A hand-moved arm turns about an upright shoulder axis and must stop 75° to either side of straight ahead. Under the arm hang two rubber buffers of 50 mm diameter, 105 mm ahead of the axis and 36 mm to each side. The fixed shoulder plate lies behind the axis; its lower edge, height 0, has three M10 threads 144.5 mm back, at 0 and ±60 mm, and its rear face is 156 mm back. The rubber reaches from 3 mm above height 0 to 21 mm below; the arm's underside is 3 mm above. The hinge pin's head, 96 mm across, also hangs through this level. A worker hauling on the arm presses one buffer with 3.8 kN. Make 80 a year.

Both buffers have to meet a flat edge squarely, at equal angles. The stop is therefore a symmetrical plate, laser-cut from 20 mm S235, with two straight edges that point at the shoulder axis. At the end of the swing a buffer's centre is 93.9° from straight ahead, and its radius covers another 13.0°, so each edge lies at 107°.

The edges run out to 136 mm from the axis, the buffer's outermost reach. The 20 mm thickness lies wholly within the rubber's height. A cut of 53 mm radius clears the pin's head by 5 mm.

Three M10 screws pass through 11 mm holes into the shoulder plate. The 3.8 kN acts 66 mm off their middle, which is 250 N m, or 2.1 kN on each outer screw besides its third of the direct push. Clamped M10 screws hold that by friction.

CAD program (FreeCAD, mm):

```python
"""Swing stop. The buffers under the arm meet its two straight edges.

The shoulder axis is at x = y = 0, and x points straight ahead. z = 0 is the plate's underside, 20 mm below the brief's height 0.
"""

import FreeCAD as App
import Part
from FreeCAD import Vector
from math import asin, atan2, cos, hypot, radians, sin

CLEAR = {4: 4.5, 5: 5.5, 6: 6.6, 8: 9, 10: 11, 12: 13.5, 16: 17.5}  # ISO 273 medium
PLATE = 20
PIN_HEAD_D = 96
SHOULDER_NECK = 133
FACE_W = 170
FACE_T = 23
SHOULDER_SWING = 75
BUFFER_D = 50
BUFFER_AT = (105, 36)
STOP_SCREWS = [(-SHOULDER_NECK - FACE_T / 2, k * 60) for k in (-1, 0, 1)]


def holes(points, d):
    return [Part.makeCylinder(d / 2, PLATE, Vector(x, y, 0)) for x, y in points]


def outline(*corners):
    """A polygon as a plate; a third number rounds that corner."""
    points = [Vector(c[0], c[1], 0) for c in corners]
    shape = Part.Face(Part.makePolygon(points + points[:1])).extrude(Vector(0, 0, PLATE))
    for x, y, r in (c for c in corners if len(c) == 3):
        middle = Vector(x, y, PLATE / 2)
        shape = shape.makeFillet(r, [e for e in shape.Edges if e.CenterOfMass.distanceToPoint(middle) < 0.001])
    return shape


reach = hypot(*BUFFER_AT)
edge = radians(SHOULDER_SWING) + atan2(BUFFER_AT[1], BUFFER_AT[0]) + asin(BUFFER_D / 2 / reach)
x, y, root = (reach + BUFFER_D / 2) * cos(edge), (reach + BUFFER_D / 2) * sin(edge), -SHOULDER_NECK - FACE_T
stop = outline((0, 0), (x, y, 4), (root, FACE_W / 2 - 8), (root, 8 - FACE_W / 2), (x, -y, 4))
stop = stop.cut(Part.makeCylinder(PIN_HEAD_D / 2 + 5, PLATE))
stop = stop.cut(holes(STOP_SCREWS, CLEAR[10]))

result = stop
Part.show(result)
```
